In the underside of a floor robot, this part closes the battery bay and carries the 400 g pack, a stiff block 135 × 38 mm that foam presses lightly down on it. With zero at the bay's middle on the robot's underside, and heights going up into the robot, the bay is 139 × 42 mm, surrounded by a recess 143 × 46 mm and 2 mm deep with 6 mm corners; at each end the recess runs on in an ear, which tapers from a radius of 16.3 mm, centred 57 mm out, to 4.6 mm round a post 77 mm out, whose end is 4.2 mm up in an 8.8 mm hole and has a 1.7 mm pilot hole. Nothing may hang below the underside, which scrapes over door sills, workshops open the bay with a screwdriver, and 50,000 robots are built yearly.

The underside scrapes over sills, so the door fills its recess and lies flush: a 2 mm plate, 142 × 45 mm. It rests on the step round the bay with 1.5 mm on every side, so a sill's upward push goes into the robot's floor and not into the screws.

Two ears reach out to the posts, one screw each. A 2 mm plate can't hide a screw's head, so a boss 8.2 mm across rises 4.2 mm to meet each post. The head sits in a recess 5 mm wide and 2.2 mm deep, with 2 mm of plastic above it.

Screws at the ends alone are enough for the weight. The pack is stiff, so if the thin plate starts to bow, the load moves to the pack's ends, about 10 mm from the screws.

It is moulded in ABS and parted at its inner face, so the outer edge has draft. Play of at least 0.3 mm all round lets it drop easily into the recess.

The part in FreeCAD (millimetres):

```python
"""Battery door, where it sits in the robot: the origin is on the ground under the robot's centre, so the bay's middle on the underside is at (-8, 61.5, 10)."""

import math
import FreeCAD as App
import Part
from FreeCAD import Vector

THIN = 2
DRAFT = 1
SMALL_CLEAR = 2.4
FLOOR = 10
BATTERY = (135, 38, 38)
BATTERY_AT = (-8, 61.5)
DOOR_SCREWS = [(-85, 61.5), (69, 61.5)]


def grown(height, draft=DRAFT):
    """What a drafted wall gains over that height."""
    return height * math.tan(math.radians(draft))


def arc(radius, start, end, centre, z):
    return Part.makeCircle(radius, Vector(*centre, z), Vector(0, 0, 1), start, end)


def outline(*arcs):
    """Counterclockwise arcs, joined by straight lines."""
    edges = []
    for a, b in zip(arcs, arcs[1:] + arcs[:1]):
        edges += [a, Part.makeLine(a.Vertexes[-1].Point, b.Vertexes[0].Point)]
    return Part.Wire(edges)


def centred(length, width, at, radius, z):
    x, y = length / 2 - radius, width / 2 - radius
    return outline(
        arc(radius, 0, 90, (at[0] + x, at[1] + y), z),
        arc(radius, 90, 180, (at[0] - x, at[1] + y), z),
        arc(radius, 180, 270, (at[0] - x, at[1] - y), z),
        arc(radius, 270, 360, (at[0] + x, at[1] - y), z),
    )


def link(a, b, radius_a, radius_b, z):
    """Two circles and their outer tangents."""
    way = math.degrees(math.atan2(b[1] - a[1], b[0] - a[0]))
    spread = math.degrees(math.acos((radius_a - radius_b) / math.dist(a, b)))
    tail = arc(radius_a, way + spread, way + 360 - spread, a, z)
    head = arc(radius_b, way - spread, way + spread, b, z)
    return outline(tail, head)


def bosses(radius, z0, z1, places):
    """Round bosses of that radius at z0; they narrow toward z1 by the draft."""
    height = z1 - z0
    return [Part.makeCone(radius, radius - grown(height), height, Vector(*at, z0)) for at in places]


def holes(diameter, z0, z1, places):
    return [Part.makeCylinder(diameter / 2, z1 - z0, Vector(*at, z0)) for at in places]


def battery_outline(more, z):
    return centred(BATTERY[0] + 2 * more, BATTERY[1] + 2 * more, BATTERY_AT, 2 + more, z)


def door_ears(more, z):
    return [link((x + way * 20, y), (x, y), 16 + more, 4.3 + more, z) for (x, y), way in zip(DOOR_SCREWS, (1, -1))]


# The plate and its ears narrow toward the underside
inset = grown(THIN)
plate = Part.makeLoft([battery_outline(3.5 - inset, FLOOR), battery_outline(3.5, FLOOR + THIN)], True, True)
ears = [
    Part.makeLoft([low, high], True, True)
    for low, high in zip(door_ears(-inset, FLOOR), door_ears(0, FLOOR + THIN))
]

door = plate.multiFuse(ears).removeSplitter()
door = door.multiFuse(bosses(4.1, FLOOR + THIN, FLOOR + 4.2, DOOR_SCREWS)).removeSplitter()
for hole in holes(5, FLOOR, FLOOR + 2.2, DOOR_SCREWS) + holes(SMALL_CLEAR, FLOOR, FLOOR + 4.2, DOOR_SCREWS):
    door = door.cut(hole)

result = door.removeSplitter()
Part.show(result)
```
